Each end of a battery cabinet's folded corner posts needs a reinforcement that leads the load of a foot into the post. All sixteen places, left and right, should take the same piece.

Measured from the foot's axis:
- The post's two inner faces stand at 14 mm and, square to that, 16 mm. The piece is welded to them. From the corner where they meet, the 14 mm face runs to only 0.5 mm past the axis.
- Opposite the 14 mm face, the cabinet's side wall stands at 14 mm. It is folded into the 1.5 mm flange on which the piece lies, with an inside radius of 1.5 mm.
- Opposite the 16 mm face, a 12 mm sleeve stands with its axis at 24 mm.
- An M12 weld nut, 19 mm across flats, sits on the piece and needs a 14.8 mm hole. At other corners a 13.8 mm pin passes through.
- Load 800 N along the axis. Dry room, coated with the housing.
- 160,000 a year.

At 160,000 a year a flat blank from a compound die is the natural form, in the same DC01 as the posts it is welded to.

The thickness follows from bending. Suppose one edge takes all 800 N. From the nut's flat at 9.5 mm to the post's face at 14 mm the lever is 4.5 mm, so the moment is 3.6 N m. The face runs 16.5 mm from the corner, and the plate's 2 mm rounding takes up the first 2 mm, so they meet over only 14.5 mm. Over that width, 3 mm of steel sees 166 MPa. The softest DC01 begins to yield at about 140 MPa, so the surface may yield if one edge does take everything. The plate still holds: its whole section yields only at 140 x 14.5 x 3² / 4, or 4.6 N m, and the other welded edge helps. The 1.5 mm flange alone would see 660 MPa and yield.

The outline is 26.5 x 32 mm. Two edges reach the post's faces for welding. The edge toward the side wall stops at 12.5 mm, just where the flange's bend begins, so the plate lies flat. The last edge, at 16 mm, clears the sleeve by 2 mm. Corners are rounded to 2 mm. The hole lies midway along the 32 mm length, so the plate has no hand and fits all sixteen places.

CAD program (OpenSCAD, mm):

```openscad
// Corner plate. Welded into a post's end, it leads the load of foot or pin into the post, which lies toward +x and +y

$fn = 96;

DEPTH = 575;
SHEET = 1.5;
POST_W = 31;
CORNER_T = 3;  // plates in the ends of the posts
CORNER_R = 2;
FOOT_Y = 270;
CORNER_HOLE = 14.8;

x = POST_W / 2 - SHEET;
y = DEPTH / 2 - SHEET - FOOT_Y;

// A rectangle between its edges.
module patch(u0, u1, v0, v1) {
    translate([min(u0, u1), min(v0, v1)])
        square([abs(u1 - u0), abs(v1 - v0)]);
}

linear_extrude(height = CORNER_T, center = true)
    difference() {
        offset(r = CORNER_R)
            offset(delta = -CORNER_R)
                patch(SHEET - x, x, -y, y);
        circle(d = CORNER_HOLE);
    }
```
